- The moving contact of a switch that closes once per wheel turn, to trigger a toy's lights.
- Datum: the first of two plastic studs, 1.6 mm across; the second is 4.5 mm further along the blade. Both are melted over it. Heights count from their seat.
- Cam: a hub on the wheel's axle, crossing above the blade 26 mm from the datum. Its underside moves between about 0.1 mm below the seat and 1.1 mm below it.
- Fixed contact: a 4 mm wide leaf crossing underneath, centred 34 mm from the datum, its top 1.15 mm below the seat.
- One thin lead is soldered on behind the studs.
- Front wheel: its rim turns behind the solder tag, about 6.3 mm from the datum at the blade's height.
- The axle is driven by as little as 1.4 N mm, so drag must be slight.
- Dry, indoors. 100,000 a year.

I use the blade as its own spring: a flat strip of phosphor bronze, 0.15 mm thick, 4 mm wide and reaching 36 mm past the first stud. It bends well, carries current and takes solder.

The cam always touches it and pushes it down by up to about 1.25 mm, 21.5 mm from the second stud. With the leaf pushing back I estimate 0.3 N and 120 MPa at most, so drag is slight and the strip far from yielding. Beyond the cam the blade swings further, by about 1.6 times. At the fixed leaf it therefore goes from 0.8 mm clear to well past contact, and small height errors don't matter.

Two 1.8 mm holes keep the blade from turning on its studs. Behind them it narrows to a 2.4 mm tag with a 1 mm hole for the lead. The tag ends 6 mm behind the datum, only 0.3 mm short of the front wheel, so no solder or wire may stand out past its end. Everything is flat, so one blanking die makes it with no bend to hold.

The part in build123d (millimetres):

```python
"""Switch blade."""

from build123d import *

PLAY = 0.1  # a side, between stud and hole
LEAF_T, LEAF_WIDTH, LEAF_STUDS, LEAF_TAG, LEAF_STUD_D = 0.15, 4, (0, 4.5), (6, 2.4), 1.6
BLADE_LENGTH = 36
TAG_HOLE_D = 1
TAG_HOLE_AT = 1.3
LEAF_CORNER = 0.3


def leaf_outline(length):
    """Corners of a contact spring: its blade on x > 0, its solder tag behind."""
    half = [(length, LEAF_WIDTH / 2), (-LEAF_WIDTH / 2, LEAF_WIDTH / 2), (-LEAF_WIDTH / 2, LEAF_TAG[1] / 2), (-LEAF_TAG[0], LEAF_TAG[1] / 2)]
    return half + [(x, -y) for x, y in half[::-1]]


length = BLADE_LENGTH

with BuildPart() as spring:
    with BuildSketch() as outline:
        Polygon(*leaf_outline(length), align=None)
        fillet(outline.vertices(), LEAF_CORNER)
        with Locations([(along, 0) for along in LEAF_STUDS]):
            Circle(LEAF_STUD_D / 2 + PLAY, mode=Mode.SUBTRACT)
        with Locations((TAG_HOLE_AT - LEAF_TAG[0], 0)):
            Circle(TAG_HOLE_D / 2, mode=Mode.SUBTRACT)
    extrude(amount=LEAF_T)

result = spring.part
```
